This is the inboard pivot barrel of a front suspension arm. Datum is the middle of the barrel on its axis. It turns on a fixed 16 mm pin between two plates whose facing sides are 225 mm apart, and needs 0.2 mm of play at each end. A plastic bush goes in at each end: 16 mm bore, 18 mm outside, 17 mm long including a flange 24 mm across and 1 mm thick. Two 18 mm steel tubes join the barrel for good. Their centre lines meet its axis 95 mm either side of the middle, and lean 22.6 degrees towards each other. The arm pushes and pulls with up to 2.5 kN, shared by both bushes. It lives in wet and grit. 160 a year.

Length follows from the gap: 225 less two flanges of 1 mm and two plays of 0.2 mm leaves 222.6 mm. I make the outside 24 mm, so each bush flange is backed almost to its rim and 3 mm of wall remains round the bush.

The load is easy. Each bush takes 1.25 kN on 16 x 16 mm, about 5 MPa.

The welds are the real problem. The tubes land about 21 mm from the ends, with their outer edges over the inner 5 mm of the bush seats, and the heat will pull them out of round. So the 18 mm seats, 17 mm deep, are reamed after welding. Between them the bore is 17 mm, which clears the pin by half a millimetre a side and leaves nothing long to finish. Both mouths have 0.5 mm chamfers to start the bushes.

The piece is thick-walled S235 tube, faced to length on the lathe.

The part in CadQuery (millimetres):

```python
"""Wishbone sleeve."""

import cadquery as cq

PLATE = 5
BULKHEAD_Y = 115
SLEEVE_D = 24
SLEEVE_BORE = 17
BUSH_SEAT = 18
BUSH_SEAT_L = 17
END_FLOAT = 0.2
BUSH_FLANGE = 1
PIN_L = 2 * BULKHEAD_Y - PLATE  # clamped between the bulkheads, it gives the wishbone its end float
SLEEVE_L = PIN_L - 2 * (END_FLOAT + BUSH_FLANGE)

sleeve = (
    cq.Workplane("XY")
    .cylinder(SLEEVE_L, SLEEVE_D / 2)
    .faces(">Z").workplane().hole(SLEEVE_BORE)
    .faces(">Z").workplane().hole(BUSH_SEAT, BUSH_SEAT_L)
    .faces("<Z").workplane().hole(BUSH_SEAT, BUSH_SEAT_L)
    .faces("<Z or >Z").edges().chamfer(0.5)
)

result = sleeve
```
